A sheet-steel housing carries a turning table and stands on two cross members of a floor frame. This part is the foot inside each end wall, through which the housing is held down. Take the middle of the wall's inner face, at the bottom, as datum. Two M12 threads in the cross member lie 30 mm in from the wall and 220 mm to either side. The frame is welded and not machined, so these threads can stray by a few millimetres. Under each screw lies a levelling shim, 50 mm square; over it goes a washer of 37 mm. The side walls are 345 mm from the middle. Each screw point sees up to 2.5 kN up or down. The housing also stands on these feet while its top is milled. 200 a year.

Wall sheet alone gives a screw nothing to clamp, so each end wall gets a flat bar welded along its foot. It is laser-cut from 12 mm S235, 60 mm wide and 600 mm long. That puts the screws on its centre line, 30 mm from the wall, and leaves 45 mm free at each end for the welding torch.

The two holes are 20 mm for M12 screws. This gives 4 mm of play all round, enough for threads in an unmachined frame. The 37 mm washer bears on a ring 8.5 mm wide when the screw is centred, and still on 4 mm at the narrow side when the screw touches the hole's edge.

For strength I count only 50 mm of bar at each screw, and the full 30 mm lever to the wall. Then 2,500 x 30 / (50 x 12² / 6) gives about 62 MPa.

The long, flat underside also gives the housing a steady stand on the mill.

CAD program (build123d, mm):

```python
"""Housing bar. The origin is the middle of its underside, 30 mm in from the wall's inner face; the wall runs along y."""

from functools import cache
from build123d import *

def corners(x, y, z, centre=(0, 0)):
    return [(centre[0] + i * x, centre[1] + j * y, z) for i, j in ((1, 1), (-1, 1), (-1, -1), (1, -1))]


HOUSING_BAR, HOUSING_BAR_HOLE, HOUSING_BOLT_Y = (60, 600, 12), 20, 220  # inside each end wall; the key reaches their screws through plugged holes in the top
FEATURES = []  # the cuts of the piece in hand, in order; the machining programs are written from them


def noted(kind, **sizes):
    FEATURES.append(dict(kind=kind, **sizes))


def outline_face(plane, points, radius=0):
    flat = Face(Wire.make_polygon([(u, v, 0) for u, v in points]))
    flat = flat.fillet_2d(radius, flat.vertices()) if radius else flat
    return plane * flat


def box_points(width, height, centre=(0, 0)):
    return [p[:2] for p in corners(width / 2, height / 2, 0, centre)]


def plate(plane, outline, thickness):
    """A blank cut from sheet, lying on the plane."""
    noted("plate", plane=plane, outline=outline, thickness=thickness)
    extrude(outline, thickness, dir=plane.z_dir)


def flat_plate(points, thickness, radius=0, plane=Plane.XY):
    plate(plane, outline_face(plane, points, radius), thickness)


def cut_out(plane, thickness, circles=(), faces=()):
    """Holes that the laser cuts: (u, v, diameter), and faces."""
    shapes = [plane * Pos(u, v) * Face(Wire.make_circle(d / 2)) for u, v, d in circles] + list(faces)
    noted("cut out", faces=shapes)
    add([Solid.extrude(f, plane.z_dir * thickness) for f in shapes], mode=Mode.SUBTRACT)


def blank(points, thickness, radius=0, circles=()):
    with BuildPart() as part:
        flat_plate(points, thickness, radius)
        if circles:
            cut_out(Plane.XY, thickness, circles)
    return part.part


@cache
def make_housing_bar():
    return blank(box_points(*HOUSING_BAR[:2]), HOUSING_BAR[2], 4, [(0, s * HOUSING_BOLT_Y, HOUSING_BAR_HOLE) for s in (-1, 1)])


result = make_housing_bar()
```
